- Job: closes the front end of a sealed buoyancy hull on a small underwater vehicle, and meets the water first.
- Mates with: the square-cut end of an aluminium 6061 tube, 120 mm outside and 3 mm wall. The joint is permanent and watertight.
- Carries: a 16 mm aluminium post, welded on the axis inside, with up to 0.31 kg of steel ballast.
- Room: up to 70 mm ahead of the tube's end.
- Load: 0.8 MPa of outside pressure, at 80 m depth, many times over; light bumps against walls.
- Environment: fresh and sea water; painted outside.
- Tooling money is short.
- Quantity: 240 a year.

Pressure decides the shape. A flat 3 mm disc held at its rim would see 0.75 × 0.8 × 57²/3² = 217 MPa; a hemisphere of the same wall sees 0.8 × 58.5/(2 × 3) = 8 MPa, and it parts the water better.

So the dome is a half sphere of 60 mm outside radius. Its 3 mm wall is more than pressure needs, but it matches the tube, and the butt weld has equal metal on both sides. A straight skirt of 4 mm follows the hemisphere and lines up with the tube, so the weld lies clear of the curve. The whole piece is 64 mm long.

Spinning suits 240 a year: it needs one plain mandrel, where turning from solid bar would make most of the metal into chips. The sheet is 5052-H32, which forms well and welds to the 6061 tube and post.

The model, in build123d:

```python
"""Nose dome. The origin is the sphere's centre and z points aft; the tube's end lies at z = 4."""

from build123d import *

HULL_D = 120
HULL_WALL = 3
SKIRT = 4
HULL_R = HULL_D / 2


def outline(*points, plane=Plane.XZ):
    """A closed sketch. A point's third number is the radius of the arc that leads to it, positive clockwise."""
    with BuildSketch(plane) as sketch:
        with BuildLine():
            for start, end in zip(points, points[1:] + points[:1]):
                if len(end) == 3:
                    RadiusArc(start[:2], end[:2], end[2])
                else:
                    Line(start[:2], end)
        make_face()
    return sketch.sketch


inner = HULL_R - HULL_WALL
with BuildPart() as dome:
    revolve(outline((0, -HULL_R), (HULL_R, 0, -HULL_R), (HULL_R, SKIRT), (inner, SKIRT), (inner, 0), (0, -inner, inner)), Axis.Z)

result = dome.part
```
